Please design the lid of a 500 x 485 mm RF box working at 13.56 MHz. It must close the screen all round and comes off yearly.

Datum: front left corner, x to the right, y to the rear. The wall flanges carry M3 nuts 8 mm inside each edge: front and rear at x = 40, 145, 250, 355, 460, front also at 302.5 and 407.5; sides at y = 39.5, 141, 242.5, 344, 445.5. Inner walls: (88, 40), (88, 112), (204, 147), (285, 147), and x = 315 at y = 201, 283, 365, 447.

Two recessed handles sit at (150, 81) and (150, 404). Each has a body 52 in x by 96 in y, centred 1.5 mm further right, with 5.5 mm corners, and four M4 screws on 60 x 103. Each lifts with 200 N.

Service needs a 3 mm probe hole at (168, 207) and a wire seal at the front edge near x = 334. 300 a year.

The flanges already give a flat seat, so the lid can be a flat sheet without bends: 2 mm 5052 aluminium, laser cut, with a clear conductive coat so that it makes contact wherever it is screwed down.

All 30 nuts get 3.4 mm holes. The widest spacing along an edge is 105 mm, against a wavelength of 22 m, so the gaps between screws leak little.

Each handle window is 53 x 97 mm, half a millimetre clear all round. The handle screws need nuts of their own, so four 5.4 mm holes take pressed-in M4 nuts. The window's 6 mm corner radius leaves at least 3.3 mm of sheet beside them; a square corner would leave under 1 mm. Bending of the sheet at 200 N is still to be tested.

The probe hole is 3 mm. The seal wire gets no holes of its own: the front wall's flange lies flat under the lid there, so no wire could pass, and a loop through the lid alone would not tie it to the box. The wire runs instead through M3 screws with cross-drilled heads at x = 302.5 and 355 on the front edge, 52.5 mm apart, and neither comes out until the wire is cut.

CAD program (OpenSCAD, mm):

```openscad
// Cover; the origin is the middle of its underside, z points up and out of the box.

$fn = 96;

W = 500;
D = 485;
COVER_T = 2;
EDGE = 8;    // screw lines, from a wall's outer face
INSET = 13;
COLUMNS = [for (k = [-2:2]) W / 2 + 105 * k];
ROWS = [for (k = [-2:2]) D / 2 + 101.5 * k];
DRIVE_X = 302;
CROSS_Y = 160;
CLEAR_3 = 3.4;
CLINCH_4 = 5.4;  // hole for an M4 clinch nut
PAN_L = 96;
PAN_W = 52;
PAN_R = 5.5;
PAN_SHIFT = 1.5;

// Places on the cover, from the case's front left corner
TOP_HANDLES = [for (y = [81, D - 81]) [150, y]];
COVER_SEATS = concat(
    [for (x = concat(COLUMNS, [302.5, 407.5])) [x, EDGE]],     // front; a seal wire joins the screws at 302.5 and 355
    [for (x = COLUMNS) [x, D - EDGE]],                         // rear
    [for (y = ROWS) [EDGE, y]],                                // left
    [for (y = ROWS) [W - EDGE, y]],                            // right
    [[88, 40], [88, 112]],                                     // rib
    [for (x = [204, 285]) [x, CROSS_Y - INSET]],               // cross
    [for (k = [0:3]) [DRIVE_X + INSET, 201 + 82 * k]]          // drive
);
HANDLE_HOLES = [for (x = [-103 / 2, 103 / 2], y = [-30, 30]) [x, y]];

module rounded(w, h, r) {
    offset(r = r) square([w - 2 * r, h - 2 * r], center = true);
}

module holes(places, d) {
    for (p = places) translate(p) circle(d = d);
}

module handle_windows(handles) {
    for (p = handles) translate(p) rotate(-90) {
        translate([0, PAN_SHIFT]) rounded(PAN_L + 1, PAN_W + 1, PAN_R + 0.5);
        holes(HANDLE_HOLES, CLINCH_4);
    }
}

linear_extrude(COVER_T)
    difference() {
        rounded(W, D, 1);
        translate([-W / 2, -D / 2]) {
            holes(COVER_SEATS, CLEAR_3);
            holes([[168, 207]], 3);  // probe hole
            handle_windows(TOP_HANDLES);
        }
    }
```
